Inside a water valve, a soft rubber lining needs a stiff core that holds it round and fixes it in the iron body's 98 mm H7 bore, which is 46 mm long. Measured from the crossing of pipe and stem axes, the rubber covers the core's inside down to a 77.6 mm sealing bore, with about 4 mm of rubber behind it, and both ends out to ±24 mm, again about 4 mm thick; it must not peel off, and it also needs room at the core's outer corners to touch the body's bore. A 14 mm stem crosses the core on both sides, each time inside a rubber sleeve at least 2 mm thick. The core sees -20 to 120 °C and wet rubber, and 10,000 are needed a year.

The rubber fixes the inside: 77.6 mm plus 4.2 mm a side gives an 86 mm bore, and 4 mm at each end leaves a 40 mm width. Bakelite, pressed hot, stays stiff at 120 °C and does not rust. It also stands the heat of having rubber moulded onto it.

The outside is 98.1 mm, for a light press fit in the body. Moulding alone would not hold that fit, so it is turned. A 0.5 mm chamfer starts it into the bore. Cooled from 20 to -20 °C, the core shrinks about 0.1 mm more than the iron, so the press can go slack. Two beads round the rubber, 98.7 mm across, still grip the bore then, and the stem keeps the core in place.

Each end has an outer rebate, 94 mm across and 5 mm wide. The rubber wraps round it, is keyed there, and reaches the body's bore. The wall is 6 mm in the middle and about 3.6 mm at the rebates. The bore and rebates draft 1° from the middle, so the ring leaves the tool both ways.

The 18 mm stem holes leave 2 mm all round the stem for the sleeve, and side pins form them in the mould.

The model, in build123d:

```python
"""Backing ring."""

import math
from build123d import *

BORE_D = 98
LEAD_IN = 0.5
SMALL_R = 1
BACK_ID, BACK_W, BACK_PRESS, BACK_HOLE_D = 86, 40, 0.1, 18
BACK_STEP_D, BACK_STEP_W, BACK_DRAFT = 94, 5, 1  # rebates that key the rubber


def tan(degrees):
    return math.tan(math.radians(degrees))


half, shoulder, lean = BACK_W / 2, BACK_W / 2 - BACK_STEP_W, tan(BACK_DRAFT)
outer = (BORE_D + BACK_PRESS) / 2
with BuildPart() as ring:
    with BuildSketch() as section:
        Polygon((BACK_ID / 2, 0), (outer, 0), (outer, shoulder), (BACK_STEP_D / 2, shoulder),
                (BACK_STEP_D / 2 - BACK_STEP_W * lean, half), (BACK_ID / 2 + half * lean, half), align=None)
        chamfer(section.vertices().group_by(Axis.X)[-1].sort_by(Axis.Y)[-1], LEAD_IN)
        fillet(section.vertices().group_by(Axis.Y)[-1], SMALL_R)
        mirror(about=Plane.XZ)
    revolve(axis=Axis.Y)
    Hole(BACK_HOLE_D / 2)

result = ring.part
```
